This plate joins a rope winch to the face of a 150 mm square column tube with 3 mm aluminium walls. Datum: drum axis height, tube centreline.

- The drum axis lies 71 mm off the tube; its gear, 134 mm over the teeth, runs from 29 to 49 mm to the left, as one faces the tube from the winch.
- Two 10 mm winch cheeks, centred at ±57 mm, end 15 mm from the tube, with M6 threads at heights −134, −57 and +60.
- Bands round the tube screw into the plate's side edges with M6 at +49, +29 and −115.
- Two rope switches, with M4 screws 22 mm apart in height, are centred at +100, ±38.
- A rope guard, its underside at +71.5, screws to the plate's upper edge at ±11, M4.
- Under the plate, the gearbox's motor flange comes within 12.6 mm of the tube; its top is at −147.8.

The ropes pull the winch up with 5.8 kN at peak. Build rate: 25 a year.

The plate fills the 15 mm between cheeks and tube and is milled from 6061-T6, 150 mm wide like the tube, so the bands draw straight on its edges.

Friction under the bands should not carry the lift. Two 8 mm dowels on the centreline, at −112 and +48, take it into the wall: 5800 / 2 / (8 × 3) = 121 MPa of bearing at peak, which the 3 mm wall can stand. Their holes are finally reamed together with the tube's, so both dowels share the load.

The gear reaches 67 mm from its axis but the plate's face is at 56, so a pocket goes right through the plate. It is 94 mm high and 26.5 mm wide, and the gear clears the tube by 4 mm.

Six M6 countersinks on the tube side hold the cheeks, with the heads just below the face. Two tabs rise from the upper edge for the switches. Inside corners have 6.5 mm radii for the cutter.

The part in CadQuery (millimetres):

```python
"""Winch back."""

import cadquery as cq

LEAD_IN = 0.5  # chamfer on seats, spigots and shaft ends
PRESS = 0.02  # taken off a bore that a pin or a bearing is pressed into
SHEET = 1.5  # covers and lids
SIDE = (150, 125, 100, 75, 50)
SLACK_SWITCH, SLACK_PITCH = (38, 732), 22  # y to each side, z
DRUM_Z = 632
DRUM_FAR = 29
CASE_R, CASE_LOW, CASE_HALF, CHEEK_T, BACK_T = 70, -144, 52, 10, 15
CASE_SCREWS, CASE_DOWELS = (-134, -57, 60), (-112, 48)
UPPER_STRAP = (42, 50, (-13, 7))
LOWER_STRAP = (-115, 25, (0,))
PITCH = {3: 0.5, 4: 0.7, 5: 0.8, 6: 1, 8: 1.25, 10: 1.5, 12: 1.75, 16: 2, 20: 2.5}
CLEAR = {3: 3.4, 4: 4.5, 5: 5.5, 6: 6.6, 8: 9, 12: 13.5}
DRILL_POINT = 0.3  # height of a 118 degree point, in diameters
BOTH = (-1, 1)


def tap(body, places, outward, d, depth):
    """Blind tapped holes, drilled three pitches deeper."""
    core, floor = round(d - PITCH[d] + 0.01, 1), depth + 3 * PITCH[d]
    rim = [
        (0, 0),
        (d / 2, 0),
        (d / 2, -depth),
        (core / 2, -depth),
        (core / 2, -floor),
        (0, -floor - DRILL_POINT * core),
    ]
    tool = cq.Workplane("XZ").polyline(rim).close().revolve(360, (0, 0, 0), (0, 1, 0)).val()
    for place in places:
        body = body.cut(tool.moved(cq.Location(cq.Plane(origin=place, normal=outward))))
    return body


CHEEK_MIDDLE = CHEEK_T / 2
BACK_SCREWS = [(x, s * (CASE_HALF + CHEEK_MIDDLE)) for s in BOTH for x in CASE_SCREWS]
SLACK_SEATS = [(SLACK_SWITCH[1] - DRUM_Z, s * SLACK_SWITCH[0]) for s in BOTH]
SLACK_TAPS = [(x + s * SLACK_PITCH / 2, y) for x, y in SLACK_SEATS for s in BOTH]
GUARD_SCREW_Y = 11


def strap_taps(body, heights):
    """In the edges of a plate that lies against the tube."""
    for s in BOTH:
        body = tap(body, [(x, s * SIDE[0] / 2, BACK_T / 2) for x in heights], (0, s, 0), 6, 11)
    return body


def make_winch_back():
    """Lies against the tube at z = 0; x points up. Its tabs carry the slack rope switches."""
    half, high, (x, y) = SIDE[0] / 2, CASE_R + SHEET, SLACK_SEATS[1]
    side = [(high, y - 11), (x + 22, y - 11), (x + 22, y + 11), (high, y + 11), (high, half), (CASE_LOW, half)]
    roots = cq.selectors.BoxSelector((high - 1, -y - 12, -1), (high + 1, y + 12, BACK_T + 1))
    back = (
        cq.Workplane("XY")
        .polyline([(u, -v) for u, v in side[::-1]] + side)
        .close()
        .extrude(BACK_T)
        .edges("|Z")
        .edges("<X or >X or <Y or >Y")
        .fillet(2)
        .edges("|Z")
        .edges(roots)
        .fillet(6.5)
    )
    back = tap(back, [(high, s * GUARD_SCREW_Y, BACK_T / 2) for s in BOTH], (1, 0, 0), 4, 8)
    back = back.faces(">Z").workplane(origin=(0, 0, 0)).pushPoints(SLACK_TAPS).hole(4)

    # clears the gear wheel
    near, far = DRUM_FAR - 4, CASE_HALF - 0.5
    pocket = (
        cq.Workplane("XY")
        .box(94, far - near, BACK_T, centered=(True, False, False))
        .edges("|Z")
        .fillet(6.5)
        .translate((0, near, 0))
    )
    back = back.cut(pocket)

    # for ISO 10642 heads, 0.2 below the face
    back = (
        back.faces("<Z")
        .workplane(origin=(0, 0, 0))
        .pushPoints(BACK_SCREWS)
        .cskHole(CLEAR[6], 2.24 * 6 + 2 * 0.2, 90)
    )
    dowel = 8 - PRESS
    back = (
        back.faces("<Z")
        .workplane(origin=(0, 0, 0))
        .pushPoints([(x, 0) for x in CASE_DOWELS])
        .cskHole(dowel, dowel + 2 * LEAD_IN, 90)
    )
    return strap_taps(back, [height + x for height, _, screws in (UPPER_STRAP, LOWER_STRAP) for x in screws])


result = make_winch_back()
```
